Two folding blades must be joined to a drone's rotor shaft so that an owner can take the propeller off and replace a blade. You design the lower half, 400,000 a year. Heights count from the shaft's end face.

- Shaft: 2 mm, with flats 1.7 mm apart from -3.8 to 0, and an M1 thread 2.7 mm deep in its end. Its screw is M1 x 3 with a 2 mm head.
- Blade eyes: 5.4 mm across, centred 5.1 mm to each side, from -1.3 to 1.7. They must stay free.
- Cap above: underside at 1.8, with a central recess 4.2 mm wide and 0.33 deep. Its two 3 mm pins pass through the eyes and end at -1.4, with 1.1 mm pilot holes.
- Arm below: top of its bearing ring at -3.9.

At 14,000 rpm each blade pulls outward with about 9 N. Peak torque is 3.3 N mm. Blades will hit things.

Blade strikes call for toughness more than stiffness, so the hub is PA6, injection moulded.

A 0.9 mm plate carries the cap's pins. Two 1.4 mm screws pass up through it into them, with a shallow cup round each head. In the middle a post rises between the blade eyes. It is 4.2 mm across, which leaves 0.3 mm to each eye and about 1 mm of wall round the shaft. Its top enters the cap's recess by 0.3 mm and centres it. A rib runs from the post to each edge of the plate.

The bore is blind and has the shaft's flats with 0.04 mm of play, so it slips on by hand and still drives. Above it a 0.8 mm web lies between the shaft's end and the screw's head. That leaves 2.2 mm of screw in the thread. One screw undone frees the whole propeller, with the blades still captive.

The model, in build123d:

```python
"""Hub. The shaft's end face, from which the brief counts heights, lies at z = 15.2."""

import functools
import math
from build123d import *

DRAFT = 0.7  # degrees
PLAY = 0.1  # across, round the rotor screw
THROUGH = 1.6
HEAD_ROOM = 3.2  # counterbore for the head and a PH0 blade
ROTOR_SCREW = (1, 3, 0.25)  # machine screw in the middle of each hub: diameter, length, pitch
ROTOR_SCREW_HEAD = (2, 0.6)
SHAFT_D = 2
SHAFT_Z = (-0.5, 15.2)
SHAFT_FLATS = (1.7, 11.4)  # two flats drive the hub: across them, and where they begin
HUB_FIT = 0.04  # the hub slips on and off by hand
HUB_TOP = 18.2
HUB_W = 6
PIVOT_R = 5.1
CAP_T = 1.2
HUB_PLATE = (12.9, 13.8)
HUB_NECK_D = 5.6
HUB_FOOT = 11.6
HUB_POST_D = 4.2
HUB_SPIGOT = 0.3  # the post enters the cap
HUB_WEB = 0.8  # the rotor screw clamps it to the shaft's end
HUB_RIB = 0.9


def tan(degrees):
    return math.tan(math.radians(degrees))


def pair(spot):
    return [tuple(spot[:2]), (-spot[0], spot[1])]


def box(x0, x1, y0, y1, radius=0):
    return [(x0, y0, radius), (x1, y0, radius), (x1, y1, radius), (x0, y1, radius)]


def outline(points, inset=0):
    """The face inside anticlockwise corners (x, y, radius); inset moves all sides in, or each by its own amount."""
    count = len(points)
    insets = inset if isinstance(inset, list) else [inset] * count
    spots = [Vector(p[0], p[1]) for p in points]
    ways = [(spots[(k + 1) % count] - spots[k]).normalized() for k in range(count)]
    corners = []
    for k, point in enumerate(points):
        come, go = ways[k - 1], ways[k]
        turn = come.cross(go).Z
        tip = spots[k] + (go * insets[k - 1] - come * insets[k]) / turn
        radius = point[2] if len(point) > 2 else 0
        if radius:
            radius = max(radius - math.copysign(1, turn) * insets[k], 0.2)
            back = radius * abs(turn) / (1 + come.dot(go))
            inward = (go - come).normalized()
            corners.append([tip - come * back, tip + inward * (math.hypot(radius, back) - radius), tip + go * back])
        else:
            corners.append([tip])
    edges = []
    for corner, following in zip(corners, corners[1:] + corners[:1]):
        if len(corner) == 3:
            edges.append(Edge.make_three_point_arc(*corner))
        edges.append(Edge.make_line(corner[-1], following[0]))
    return Face(Wire(edges))


def prism(shape, z0, z1, draft=0, inset=0, plane=Plane.XY):
    """An outline drawn at z0 and run to z1, leaning in by draft (one angle, or one for each side). shape: corners, or a function of the inset."""
    draw = shape if callable(shape) else functools.partial(outline, shape)
    with BuildPart() as solid:
        start = plane.offset(z0) * draw(inset)
        if draft:
            far = [inset + tan(d) * abs(z1 - z0) for d in draft] if isinstance(draft, tuple) else inset + tan(draft) * abs(z1 - z0)
            loft([start, plane.offset(z1) * draw(far)], ruled=True)
        else:
            extrude(start, z1 - z0, dir=plane.z_dir)
    return solid.part


def posts(spots, d, z0, z1, draft=DRAFT, plane=Plane.XY):
    """Round bosses or holes, d across at z0 and narrowing toward z1."""
    way = plane.z_dir * math.copysign(1, z1 - z0)
    places = [Plane(plane.from_local_coords((*spot, z0)), x_dir=plane.x_dir, z_dir=way) for spot in spots]
    if draft:
        return [Solid.make_cone(d / 2, d / 2 - tan(draft) * abs(z1 - z0), abs(z1 - z0), place) for place in places]
    return [Solid.make_cylinder(d / 2, abs(z1 - z0), place) for place in places]


def screw_seats(spots, face, seat, end):
    """Counterbores from face to seat, and clearance holes on to end."""
    return posts(spots, HEAD_ROOM, seat, face, -DRAFT) + posts(spots, THROUGH, seat, end, 0)


ORIGIN = [(0, 0)]


def beside_flats(across, z0, z1):
    """What two flats take from a round."""
    return [prism(box(-SHAFT_D, SHAFT_D, *sorted((way * across / 2, way * SHAFT_D))), z0, z1) for way in (1, -1)]


PIVOTS = pair((PIVOT_R, 0))
CAP_LOW = HUB_TOP - CAP_T
ROTOR_SEAT = SHAFT_Z[1] + HUB_WEB

with BuildPart() as bore:
    add(posts(ORIGIN, SHAFT_D + HUB_FIT, HUB_FOOT, SHAFT_Z[1], 0))
    add(beside_flats(SHAFT_FLATS[0] + HUB_FIT, HUB_FOOT, SHAFT_Z[1]), mode=Mode.SUBTRACT)
    add(posts(ORIGIN, SHAFT_D + 0.6, HUB_FOOT, HUB_FOOT + 0.5, 45))
with BuildPart() as hub:
    with BuildSketch(Plane.XY.offset(HUB_PLATE[0])):
        SlotCenterToCenter(2 * PIVOT_R, HUB_W)
    extrude(amount=HUB_PLATE[1] - HUB_PLATE[0])
    chamfer(hub.faces().sort_by(Axis.Z)[0].edges(), 0.2)
    # Post round the shaft, with a rib to each edge of the plate; its top locates the cap
    add(posts(ORIGIN, HUB_POST_D, HUB_PLATE[1], CAP_LOW + HUB_SPIGOT))
    add(prism(box(-HUB_RIB / 2, HUB_RIB / 2, 0.35 - HUB_W / 2, HUB_W / 2 - 0.35, 0.4), HUB_PLATE[1], CAP_LOW, DRAFT))
    # Neck, and a cup round each screw head
    add(posts(ORIGIN, HUB_NECK_D, HUB_PLATE[0], HUB_FOOT, 3) + posts(PIVOTS, HEAD_ROOM + 1.6, HUB_PLATE[0], HUB_PLATE[0] - 0.7, 3))
    add(screw_seats(PIVOTS, HUB_FOOT, HUB_PLATE[0], HUB_PLATE[1]), mode=Mode.SUBTRACT)
    # A blind bore on the shaft's flats, and the rotor screw's seat above it: undone, it lets the propeller lift off for a change of blades
    add(bore.part, mode=Mode.SUBTRACT)
    add(posts(ORIGIN, ROTOR_SCREW[0] + PLAY, SHAFT_Z[1], ROTOR_SEAT, 0) + posts(ORIGIN, ROTOR_SCREW_HEAD[0] + 0.4, ROTOR_SEAT, HUB_TOP, -DRAFT), mode=Mode.SUBTRACT)

result = hub.part
```
